- Job: joins two lengths of a launcher's rail end to end and keeps their running faces in line. It must come apart for freight.
- Rail: the bore is 34.4 mm square and free for 300 mm each side of the joint. The extrusion may vary by 0.3 mm, and welding pulls the walls in slightly.
- Holes: each rail has one 9 mm hole near the joint, in its right wall only, at mid-height of the bore. The two are 170 mm apart. From the joint they lie at 85 and 85 mm in one place, and at 48 and 122 mm in the other.
- Wall under the bolt head: 2.8 mm, or 6.8 mm where a plate is welded on.
- Load: 320 N m in the upright plane while the launcher is cocked.
- Outdoors, in wet grass.
- 60 a year; one pattern for both places.

The joint must slide together in a bore that is never quite true, yet line up without shims. So the bar is loose, 33.4 mm wide and 33.8 mm high, and its two bolts draw it against the right wall. Both rails then take their line sideways from the same face. That leaves 1 mm of play across and 0.6 mm in height. The right wall doesn't set the height, so the running faces can stand up to 0.6 mm out of step: hold them level with a straightedge across the joint while the bolts are tightened. Under the 320 N m the rails can still tilt on the bar until it bears on the bore's floor and roof, 0.6 mm in about 170 mm on each side, or some 0.4° in all. So the bar as drawn doesn't keep the running faces in line under load. It needs four M6 threads down into its top, on its centreline, 55 and 155 mm to each side of its middle, and the rails a 7 mm hole over each. Low button-head screws there, tightened before the M8 bolts, draw the bar up against the bore's roof and take out the play in height. The 320 N m over some 115 mm pulls on a screw with 2.8 kN, which an M6 of class 8.8 bears easily.

It is solid 6061, sawn from square bar and milled all round. The section has about 6.2 cm³, so 320 N m gives some 50 MPa, far below yield. At 340 mm long it reaches well past both bolts in either place.

The M8 threads are 28 mm deep and blind. An M8 x 25 bolt enters 22 mm at the thin wall and 18 mm through a plate, so one bolt length serves everywhere. Long edges have 2 mm chamfers to clear the bore's corners, and the ends are chamfered to lead in. Anodising protects it.

The model, in CadQuery:

```python
"""Splice. Its bolts draw it against the rails' right walls, which lines them up sideways, not in height. It has 1 mm of play across, for the extrusion's 0.3 and
the pull of the welds, and 0.6 in height; its edges clear the bore's corners, and its ends lead in."""

import math
import cadquery as cq

SIDES = (-1, 1)


def tan(degrees):
    return math.tan(math.radians(degrees))


SPLICE_SIZE = (33.4, 33.8)
SPLICE_L = 340
SPLICE_BOLT = 85
SPLICE_CORNER, SPLICE_CHAMFER, SPLICE_THREAD = 4, 2, 28


def drilled(start, d, depth):
    """A blind hole with the drill's point."""
    return (
        cq.Workplane("XY")
        .polyline([(0, 0), (d / 2, 0), (d / 2, depth), (0, depth + d / 2 / tan(59))])
        .close()
        .revolve(360, (0, 0, 0), (0, 1, 0))
        .translate(start)
    )


wide, high = SPLICE_SIZE
splice = (
    cq.Workplane("XY")
    .box(SPLICE_L, wide, high)
    .edges("|Z")
    .chamfer(SPLICE_CORNER)
    .faces("<Z or >Z")
    .edges()
    .chamfer(SPLICE_CHAMFER)
)
for side in SIDES:
    splice = splice.cut(drilled((side * SPLICE_BOLT, -wide / 2, 0), 8, SPLICE_THREAD))  # M8

result = splice
```
